Cooling air enters a bench instrument through a recess across its bowed front, and a cover is needed that lets the air in, keeps fingers out and continues the front's surface. With x from the middle, heights from the recess's centre line and depths forward from its floor, the recess is 80.4 mm high at its floor, opens by 1 degree above and below toward the front, and is open at both sides, its floor has air windows from x -171 to 241, and 2.9 mm screws come through from behind at (±258; ±22.5); the front's face has a radius of 1,240 mm and lies 51 mm forward in the middle and 19 mm at x ±280. A mains button, 29 mm square, comes through at (-212; -14) and moves 3 mm; its 33 mm square flange, 21 to 23.5 mm forward, must be held captive. The surface is wiped with 70% ethanol, and 500 pieces are needed a year.

The cover has to follow a bow, pass air and retain a button next to a mains switch. That suits a moulding in flame-retardant PC-ABS, 3 mm thick, with every slot open along the mould's pull.

Nine slots, about 4 mm high at 9 mm pitch, are too narrow for a finger. They run round the corners and stop about 3 mm short of the recess's floor, so a strip at each end joins the eight louvres. Between the ends, ribs every 40 mm hold them. The ribs start at x -160 and so leave the button free.

Round the button the slots are closed by a plain bezel of about 45 x 65 mm, 0.6 mm proud. Without it the opening would cut the louvres into loose ends. The opening is about 30 mm square, so the 33 mm flange cannot pass.

Four 6 mm bosses reach back to the floor and take the screws in 2.3 mm holes, which leaves the face free of screw heads. At the recess's floor the grille is 80 mm high, which leaves 0.2 mm above and below.

With only its ends on the floor, the grille would be too weak in the middle. Between the screws the louvres, eight of about 5 x 3 mm, form an arch 516 mm long and only 27 mm high. At a modulus of 2,400 MPa it would buckle inward under a push of about 9 N in the middle if its ends hinge, and about 15 N if they are held rigid, so a wiping hand could push it in and open a way for fingers. Every second rib from x -160 to 160 therefore runs back to the recess's floor in two legs, one above and one below the air windows, each 10 mm high and 1.5 mm thick at the floor, with 0.5 degrees of draft. The 56 mm between the legs stays open, so air from the slots at the ends still reaches the windows. A leg is at most 41 mm long and buckles only at about 40 N. The longest free length falls to 98 mm, which 20 N moves by less than 2 mm.

The model, in CadQuery:

```python
"""Grille. The front faces -Y; the recess, here called the niche, has its floor at y = -41 and its centre line at z = 133."""

from math import radians, sqrt, tan
import cadquery as cq

HALF = 280
HEIGHT = 640
SEAM = 1
BOW = 92
BOW_R = 1240
DRAFT = 1
SHUT_OFF = 3
LOUVRES, LOUVRE_PITCH, LOUVRE_GAP, LOUVRE_DEPTH = 9, 9, 4, 16
LOWER_Z = 133
GRILLE_H = 80
GRILLE_WALL = 3
NICHE_Y = -41
RIB = 2
LEG, LEG_Z = (1.5, 10), 33  # thickness and height at the niche's floor; distance of its middle from the centre line
GRILLE_GATE = (5, 2.2)
GRILLE_BOSSES = [(x, LOWER_Z + z) for x in (-258, 258) for z in (-22.5, 22.5)]
BUTTON_X = -212
BUTTON_Z = 119
BUTTON = 29
BUTTON_PAD = 46


def bowed(profile):
    """A profile of (depth behind the face, z) swept along the front's bow."""
    return (
        cq.Workplane("YZ")
        .polyline([(depth - BOW_R, z) for depth, z in profile])
        .close()
        .revolve(32, (0, 0, 0), (0, 1, 0))
        .rotate((0, 0, 0), (0, 0, 1), -16)
        .translate((0, BOW_R - BOW, 0))
    )


def drafted(y, x, z, w, h, depth, taper=DRAFT, r=0):
    """A drafted pad about (x, z) that grows from y toward the front."""
    inward = depth * tan(radians(taper))
    base = cq.Sketch().rect(w, h)
    tip = cq.Sketch().rect(w - 2 * inward, h - 2 * inward)
    if r:
        base = base.vertices().fillet(r).reset()
        tip = tip.vertices().fillet(r - inward).reset()
    return (
        cq.Workplane("XZ", origin=(x, y, z))
        .placeSketch(base, tip.moved(cq.Location(cq.Vector(0, 0, depth))))
        .loft()
    )


def peg(y, x, z, d, depth, taper):
    """A drafted round pad about (x, z) that grows from y toward the front."""
    return cq.Solid.makeCone(
        d / 2, d / 2 - depth * tan(radians(taper)), depth, cq.Vector(x, y, z), cq.Vector(0, -1, 0)
    )


def face_y(x):
    return BOW_R - BOW - sqrt(BOW_R**2 - x**2)


def front_body(inset, lean=DRAFT):
    """The front's outer form at the grille's height, or what lies inset behind it; its sides lean about the niche's floor."""
    half = HALF - inset - NICHE_Y * tan(radians(lean - DRAFT))
    back, front = -SEAM / 2, -SEAM / 2 - BOW - 5
    narrow = half - (back - front) * tan(radians(lean))
    level = cq.Workplane("XY", origin=(0, 0, LOWER_Z - GRILLE_H))
    bow = level.center(0, BOW_R - BOW).circle(BOW_R - inset).extrude(2 * GRILLE_H)
    return (
        cq.Workplane("XY", origin=(0, 0, LOWER_Z - GRILLE_H))
        .polyline([(-half, back), (half, back), (narrow, front), (-narrow, front)])
        .close()
        .extrude(2 * GRILLE_H)
        .intersect(bow)
        .edges("|Z")
        .edges("<Y")
        .fillet(max(5 - inset, 2))
    )


def louvre_slots(middle):
    """Cutters for a row of slots."""
    slots = []
    for k in range(LOUVRES):
        z = middle + (k - (LOUVRES - 1) / 2) * LOUVRE_PITCH
        root, mouth = LOUVRE_GAP / 2 - 0.2, LOUVRE_GAP / 2 + 0.15
        slots.append(bowed([(-1, z - mouth), (-1, z + mouth), (LOUVRE_DEPTH, z + root), (LOUVRE_DEPTH, z - root)]))
    return slots


grille = front_body(0).intersect(drafted(NICHE_Y, 0, LOWER_Z, 2 * HALF + 20, GRILLE_H, BOW, 0.6))
for slot in louvre_slots(LOWER_Z):
    grille = grille.cut(slot)

bezel = drafted(NICHE_Y, BUTTON_X, LOWER_Z, BUTTON_PAD, 66, BOW, r=2).intersect(
    bowed([(-0.6, 0), (-0.6, HEIGHT), (2 * GRILLE_WALL, HEIGHT), (2 * GRILLE_WALL, 0)])
)
grille = grille.union(bezel)

# the hollow behind the wall and the bezel
grille = grille.cut(front_body(GRILLE_WALL, SHUT_OFF))

# land for the gate
gate = cq.Workplane("XY", origin=(0, GRILLE_WALL - BOW - GRILLE_GATE[1], LOWER_Z - GRILLE_H / 2)).box(
    *GRILLE_GATE, 2, centered=(True, False, False)
)
grille = grille.union(gate)

for x in range(-160, 241, 40):
    grille = grille.union(drafted(face_y(x) + 10, x, LOWER_Z, RIB, GRILLE_H - 2, 8.5, -DRAFT))

# legs from every second rib to the niche's floor, above and below its air windows; they run into the wall, as the ribs do
for x in range(-160, 161, 80):
    for z in (LOWER_Z - LEG_Z, LOWER_Z + LEG_Z):
        grille = grille.union(drafted(NICHE_Y, x, z, *LEG, NICHE_Y - face_y(x) - 1.5, -0.5))

reach = NICHE_Y - face_y(GRILLE_BOSSES[0][0])
for x, z in GRILLE_BOSSES:
    grille = grille.union(peg(NICHE_Y, x, z, 6, reach - 2, -0.6))
pins = cq.Workplane("XZ", origin=(0, NICHE_Y, 0)).pushPoints(GRILLE_BOSSES).circle(2.3 / 2).extrude(reach - 5)
grille = grille.cut(pins)

grille = grille.cut(drafted(face_y(BUTTON_X) + 8, BUTTON_X, BUTTON_Z, BUTTON + 0.8, BUTTON + 0.8, 16, -DRAFT))
recess = drafted(
    face_y(BUTTON_X) + 8, BUTTON_X, BUTTON_Z + BUTTON + 1, BUTTON + 0.8, BUTTON - 3, 16, -DRAFT
).cut(front_body(0.6))
grille = grille.cut(recess)

result = grille
```
